Inside a boxed magnetizing fixture, each pulse cable's socket must be joined to a coil terminal. Design the conductor for this; one shape should serve both poles, which lie side by side at 54 mm pitch. That makes 80 a year.

Datum is the centre of the terminal's lower end, a 16 mm copper face with an M8 thread opening downwards. The socket's M10 stud lies 67.5 mm to the left and 17.5 mm lower. It points to the rear, 20 mm long, from a 20 mm round shoulder whose face is 60.7 mm in front of the datum.

The coil comes down from above with the conductors already on its terminals, while the sockets are already in the panel. Allow 0.5 mm of error at the stud.

Each pulse peaks at 2,500 A, 80 A rms over time, with 1,000 V between the poles. Live parts are tested at 3 kV to earth. A splash wall stands 13 mm right of the right-hand terminal's axis; it stops puddles, but not a jet. An insulating plate lies 3 mm above the datum.

Copper strip of 20 x 3 mm carries the current easily. Over a path of about 110 mm, 0.0175 x 0.11 / 60 gives 32 µΩ, and 80 A rms makes only 0.2 W.

The stud is already in place when the bar arrives from above, so the front end is a fork, open at the bottom. Its 11 mm slot leaves 0.5 mm beside and above the M10 stud, and the open foot lets the bar sit higher. The other end has a 9 mm hole for an M8 bolt and is rounded to 10 mm radius, 3 mm clear of the splash wall.

From the terminal the strip runs diagonally, then turns straight forward before a single downward bend. The fork thus meets the stud's shoulder squarely. The slot ends 6 mm below the bend, so bending does not distort it.

At 54 mm pitch the two diagonals pass 9.3 mm apart. Epoxy covers the copper between the ends, in case a jet of water gets over the wall; the contact faces are masked and stay tinned. Laser cutting and one bend need no special die for 80 a year.

The model, in CadQuery:

```python
"""Bus bar. The origin is on its underside at the terminal's bolt, 3 mm below the datum; X points right, Y to the rear, Z up."""

from math import asin, cos, degrees, radians
import cadquery as cq

CLEAR = {4: 4.5, 5: 5.5, 6: 6.6, 8: 9, 10: 11}  # clearance holes
PLAY = 0.1  # in close seats
PLATE_T = 9
POST_Y = 154
GROOVE_W = 5.5
TONGUE_T = GROOVE_W - PLAY
DECK = 2 * PLATE_T
FRONT = -POST_Y - TONGUE_T / 2
PORT_LEVEL, SOCKET_X, SOCKET_PITCH = 39.5, -40.5, 54
SOCKETS = [(SOCKET_X + i * SOCKET_PITCH, PORT_LEVEL) for i in (-1, 0, 1)]
STUD_SEAT = 38
LEG_H = 60
END_T = 15
TERMINAL_R = 64
BAR_W, BAR_T, BAR_BEND, BAR_NECK = 20, 3, 3, 17
TERMINAL_STUB = END_T + 3
FAN = degrees(asin(SOCKET_PITCH / 2 / TERMINAL_R))  # the terminals stand one socket pitch apart
TERMINALS = [(side * SOCKET_PITCH / 2, -TERMINAL_R * cos(radians(FAN))) for side in (-1, 1)]
UNDER = DECK + LEG_H
FLOOR = UNDER + END_T
BAR_Z = FLOOR - TERMINAL_STUB - BAR_T
BAR_STUD = cq.Vector(SOCKETS[0][0], FRONT + STUD_SEAT, DECK + PORT_LEVEL) - cq.Vector(*TERMINALS[0], BAR_Z)


def bar_outline(end_y):
    """The bus bar from above, from the terminal's bolt forward to end_y."""
    knee = cq.Vector(BAR_STUD.x, BAR_STUD.y + BAR_NECK, 0)
    along = knee.normalized() * (BAR_W / 2)
    side = cq.Vector(along.y, -along.x, 0)
    outer_x, inner_x = knee.x - BAR_W / 2, knee.x + BAR_W / 2
    inner_y = (inner_x + side.x) / knee.x * knee.y - side.y  # where the inner edges meet
    return (
        cq.Workplane("XY")
        .moveTo(side.x, side.y)
        .lineTo(knee.x + side.x, knee.y + side.y)
        .tangentArcPoint((outer_x, knee.y), relative=False)
        .lineTo(outer_x, end_y)
        .lineTo(inner_x, end_y)
        .lineTo(inner_x, inner_y)
        .lineTo(-side.x, -side.y)
        .threePointArc((-along.x, -along.y), (side.x, side.y))
        .close()
    )


bend_y = BAR_STUD.y + BAR_T + BAR_BEND
leg_end = BAR_STUD.z - BAR_W / 2 - BAR_T

bar = bar_outline(bend_y).moveTo(0, 0).circle(CLEAR[8] / 2).extrude(BAR_T)

leg = (
    cq.Workplane("YZ", origin=(BAR_STUD.x, 0, 0))
    .moveTo(BAR_STUD.y + BAR_T, leg_end)
    .lineTo(BAR_STUD.y, leg_end)
    .lineTo(BAR_STUD.y, -BAR_BEND)
    .radiusArc((bend_y, BAR_T), BAR_BEND + BAR_T)
    .lineTo(bend_y, 0)
    .radiusArc((BAR_STUD.y + BAR_T, -BAR_BEND), -BAR_BEND)
    .close()
    .extrude(BAR_W / 2, both=True)
)

# the fork drops over the socket's stud and takes up the height
fork = (
    cq.Workplane("XZ", origin=(BAR_STUD.x, BAR_STUD.y, BAR_STUD.z - BAR_W / 2))
    .slot2D(BAR_W + CLEAR[10], CLEAR[10], 90)
    .extrude(-BAR_T)
)

result = bar.union(leg).cut(fork)
```
